The elbow joint of a robot arm turns about Z; the forearm leaves along X. This part connects the two and lets a 4 mm cable bundle through. The datum is where the axes cross.

- From above, the joint's 105.88 mm spigot comes down to z = 55. Ten radial M4 countersunk screws at z = 61.4, ±30° to ±150° from +X. Dowel toward −X.
- From the side, the forearm's 85.88 mm spigot comes in to x = 58. Ten more M4 at x = 64.4, at the same angles from +Z. Dowel toward −Z.

Both dowels are 3 mm and stand 2.5 mm out of their spigots. Rubber bands 13 mm wide seat on 113 and 93 mm round the two joints; the surfaces beside them are 116 and 96 mm.

Load: 350 N·m at worst. People work beside it, so no sharp edges. 6,000 a year.

A hollow quarter-turn can't be cored by straight slides, which rules out ordinary die casting. I cast A356 in a permanent mould round a sand core. The mould suits 6,000 a year, and the core's prints come out through the two mouths.

The body is a sweep of round sections from the large mouth to the small one, without edges. The wall is 4.5 mm in the middle and thickens to 6 mm at the mouths, where the collars are machined. Only in the throat, where the two mouths nearly meet, is it thinner: the sections cross it at a slant and leave about 4 mm, and 3.3 mm at the foot of the smaller collar, where the cut round it comes in. That is a little less than the collar's own 3.5 mm, but only for a short way and clear of the screw holes.

The collars are 113/106 and 93/86 mm, with countersunk holes and a 3.2 mm notch for each dowel. The smaller collar is the weakest section: 350 N·m gives 16 MPa in the plain ring, and about 23 MPa across the row of holes. Only the collars are cut; the rest is powder-coated as cast.

CAD program (CadQuery, mm):

```python
"""Elbow bend."""

from math import cos, radians, sin
import cadquery as cq

UPPER_SIDE = 138
FOREARM_SIDE = 7
LEAD_IN, EDGE = 0.5, 0.3
CLEARANCE = {2: 2.4, 2.5: 2.9, 3: 3.4, 4: 4.5, 6: 6.6}
SUNK_HEAD = {3: (6.72, 2), 4: (8.96, 2.5)}
LARGE_SEAM = dict(d=116, collar=113, bore=106, band=13, screw=4, sink=0.25)
ELBOW_SEAM = dict(d=96, collar=93, bore=86, band=13, screw=4, sink=0.25)
SEAM_ANGLES = [side * a for side in (1, -1) for a in range(30, 180, 30)]  # five a side
COLLAR_GAP = 0.2
SLIDE_RING = 1
DOWEL = dict(d=3, notch=3.2, angle=180)
LARGE = dict(seam=LARGE_SEAM, end=-62)
LARGE["face"] = LARGE["end"] - SLIDE_RING - LARGE["seam"]["band"]
BEND = dict(rise=UPPER_SIDE - FOREARM_SIDE + LARGE["face"], run=58, throat=1.5, walls=(6, 5, 4.5, 4.5, 4.5, 5, 6))


def polar(r, angle, z=0):
    return (r * cos(radians(angle)), r * sin(radians(angle)), z)


def frame(origin, x, z):
    return cq.Location(cq.Plane(origin=origin, xDir=x, normal=z))


def radial(r, angle, z):
    """A place on a cylinder, with its Z pointing outward."""
    return frame(polar(r, angle, z), (0, 0, 1), polar(1, angle))


def turned(outline):
    """A solid turned about Z from its outline (r, z)."""
    return cq.Workplane("XZ").polyline(outline).close().revolve(360, (0, 0, 0), (0, 1, 0))


def collar_length(seam):
    return seam["band"] - COLLAR_GAP


def countersink(seam):
    return round(SUNK_HEAD[seam["screw"]][0] + 2 * seam["sink"], 2)


def machine_collar(body, seam, place):
    """Cuts a collar out of the cast stub at that place."""
    top = collar_length(seam)
    waste = turned([
        (0, seam["band"] + 2),
        (seam["d"] / 2 + 3, seam["band"] + 2),
        (seam["d"] / 2 + 3, 0),
        (seam["collar"] / 2, 0),
        (seam["collar"] / 2, top),
        (seam["bore"] / 2 + LEAD_IN, top),
        (seam["bore"] / 2, top - LEAD_IN),
        (seam["bore"] / 2, 0),
        (0, 0),
    ])
    return body.cut(cq.Workplane(obj=waste.val().moved(place)))


def collar_holes(body, seam, place):
    """Countersunk screw holes and the dowel's notch."""
    mouth, hole = countersink(seam) / 2, CLEARANCE[seam["screw"]] / 2
    wall = (seam["collar"] - seam["bore"]) / 2
    drill = turned([(0, 0.1), (mouth + 0.1, 0.1), (hole, hole - mouth), (hole, -wall - 1), (0, -wall - 1)])
    for angle in SEAM_ANGLES:
        at = place * radial(seam["collar"] / 2, angle, collar_length(seam) / 2)
        body = body.cut(cq.Workplane(obj=drill.val().moved(at)))
    notch = (
        cq.Workplane("XY")
        .box(wall + 2, DOWEL["notch"], seam["band"], centered=(False, True, False))
        .translate((seam["bore"] / 2 - 1, 0, notch_floor(seam)))
        .rotate((0, 0, 0), (0, 0, 1), DOWEL["angle"])
    )
    return body.cut(cq.Workplane(obj=notch.val().moved(place)))


def notch_floor(seam):
    return collar_length(seam) / 2 - DOWEL["d"] / 2 - EDGE


BEND_MOUTHS = (
    (LARGE_SEAM, cq.Plane(origin=(0, 0, BEND["rise"]), xDir=(1, 0, 0), normal=(0, 0, 1))),
    (ELBOW_SEAM, cq.Plane(origin=(BEND["run"], 0, 0), xDir=(0, 0, 1), normal=(1, 0, 0))),
)


def bend_body(hollow=False):
    """The elbow's sweep: round sections that fan about the throat, from the joint's mouth to the forearm's."""
    rise, run = BEND["rise"], BEND["run"]
    large, small = LARGE_SEAM["d"] / 2 - 0.4, ELBOW_SEAM["d"] / 2 - 0.4
    sections = []
    for k, wall in enumerate(BEND["walls"]):
        share = k / (len(BEND["walls"]) - 1)
        across, down, _ = polar(1, 90 * share)
        throat = cq.Vector(
            large + (run - large) * share - BEND["throat"] * sin(radians(180 * share)),
            0,
            rise + (small - rise) * share,
        )
        back = cq.Vector(run - (run + large) * across, 0, rise - (rise + small) * down)
        span = throat - back
        plane = cq.Plane(origin=(throat + back) * 0.5, xDir=span, normal=span.cross(cq.Vector(0, 1, 0)))
        sections.append(cq.Workplane(plane).circle(span.Length / 2 - wall * hollow).val())
    return cq.Workplane(obj=cq.Solid.makeLoft(sections))


def bend_skin():
    skin = bend_body()
    for seam, plane in BEND_MOUTHS:
        skin = skin.union(cq.Workplane(plane).circle(seam["d"] / 2 - 0.6).extrude(seam["band"] + 1))
    return skin


def bend_room():
    """The sand core, with its prints."""
    room = bend_body(hollow=True)
    for seam, plane in BEND_MOUTHS:
        room = room.union(cq.Workplane(plane).circle(seam["bore"] / 2 - 1.7).extrude(seam["band"] + 16))
    return room


bend = bend_skin().cut(bend_room())
for seam, plane in BEND_MOUTHS:
    bend = machine_collar(bend, seam, cq.Location(plane))
    bend = collar_holes(bend, seam, cq.Location(plane))

result = bend
```
